- Joins the two halves of a folding drone arm. Each fold uses three: as its hinge, as the pivot of its latch lever and as the pin that the latch hooks.
- All three pass vertically through aluminium fittings 50 mm high, in reamed 6 mm holes.
- The loaded piece in the middle is 32 mm high at the hinge and about 17 mm at the latch; the fittings hold the pin above and below it.
- Worst pull: 2.7 kN across the pin, at full thrust.
- The hinge and the lever turn by hand, several times a day.
- The pin must not work out by vibration, yet must come out for repair.
- Rain, grit and crop chemicals.
- 2,400 a year.

Bending decides the material. If the pull spreads evenly over the hinge's 32 mm, and over the 9 mm of fitting above and below it, the moment is 2,700 / 2 × (8 + 4.5) = 16,900 N·mm. On a 5.96 mm shank that is about 810 MPa, which would bend an ordinary soft stainless pin. Hardened 420 carries it and also resists wear from grit. Shear is small: 2,700 N over two sections of 28 mm² is 48 MPa.

The pin is turned from bar, hardened, then ground on the shank to 5.96 mm, for 0.04 mm of play in the reamed holes.

A 10 mm domed head, 2.5 mm high, stops it at the top. At the other end a groove 5 mm in diameter and 0.75 mm wide takes an E-clip. The groove starts 50.1 mm under the head, so the clip sits just clear of the 50 mm fitting. The tip is chamfered to find its way through the stacked holes.

CAD program (build123d, mm):

```python
"""Fold pin."""

import math
from build123d import *

PIN = [(0, 2.5), (3.2, 2.5, 2), (5, 0.8), (5, 0), (2.98, 0), (2.98, -50.1), (2.5, -50.1), (2.5, -50.85), (2.98, -50.85), (2.98, -52.5), (2.5, -53), (0, -53)]


def outline(points):
    """A flat face through corners (u, v) or (u, v, radius)."""
    if sum(a[0] * b[1] - b[0] * a[1] for a, b in zip(points, [*points[1:], points[0]])) < 0:
        points = points[::-1]
    face = Face(Wire.make_polygon([(p[0], p[1], 0) for p in points]))
    for u, v, radius in [p for p in points if len(p) > 2 and p[2]]:
        face = face.fillet_2d(radius, [min(face.vertices(), key=lambda corner: math.hypot(corner.X - u, corner.Y - v))])
    return face


def turned(profile):
    revolve(Plane.XZ * outline(profile), Axis.Z)


with BuildPart() as pin:
    turned(PIN)

result = pin.part
```
